- A foot for a reflective ball that room cameras track. Each robot has seven, so 14 are needed a year.
- It stands on flat tops that may not be drilled: a plastic lid, a motor's encoder cap about 35 mm across, and a 25 mm square block.
- The ball is 11 mm across with an M3 thread 4 mm deep, and has a flat 4.6 mm wide underneath.
- Four balls sit directly on the foot by an M3 × 8 stud. Three stand on 3 mm stalks, 40 mm long, with 4 mm of M3 thread at each end.
- The foot should hide as little of the ball as possible.
- A sleeve may brush a tall ball with 5 N, 42 mm above the foot's underside.

With no drilling allowed, the foot is glued, so it needs area. A 24 mm disc just fits the 25 mm block and gives about 445 mm² of bond. A 5 N brush at 42 mm makes 210 N mm, which loads the glue's edge with 210 / 1,357 = 0.15 MPa.

The piece is round about its thread, so it is turned from aluminium bar in one setting.

The disc is only 2 mm thick, with its upper edge bevelled. A boss in the middle rises to 5 mm to give the M3 thread its length: the stalk's 4 mm goes in fully, and a low ball's stud can sit 4.5 mm deep, so that 3.5 mm stands out and the ball seats on the boss before the stud bottoms.

The boss tapers from 7 mm to 5 mm at the top. That is just wider than the ball's 4.6 mm flat, so the ball sits square and its reflecting surface stays open to the cameras.

The part in build123d (millimetres):

```python
"""Marker base."""

from build123d import *

MARKER_BASE_D = 24
MARKER_BASE_T = 2
MARKER_BOSS_D = 7
MARKER_BASE_H = 5


def half_section(points):
    """The half section (radius, height) of a round piece about Z."""
    with BuildSketch(Plane.XZ) as section:
        with BuildLine():
            Polyline(*points, close=True)
        make_face()
    return section.sketch


r, boss = MARKER_BASE_D / 2, MARKER_BOSS_D / 2
with BuildPart() as base:
    revolve(half_section([(1.5, 0), (r, 0), (r, MARKER_BASE_T - 1), (r - 1, MARKER_BASE_T), (boss, MARKER_BASE_T), (boss - 1, MARKER_BASE_H), (1.5, MARKER_BASE_H)]))

result = base.part
```
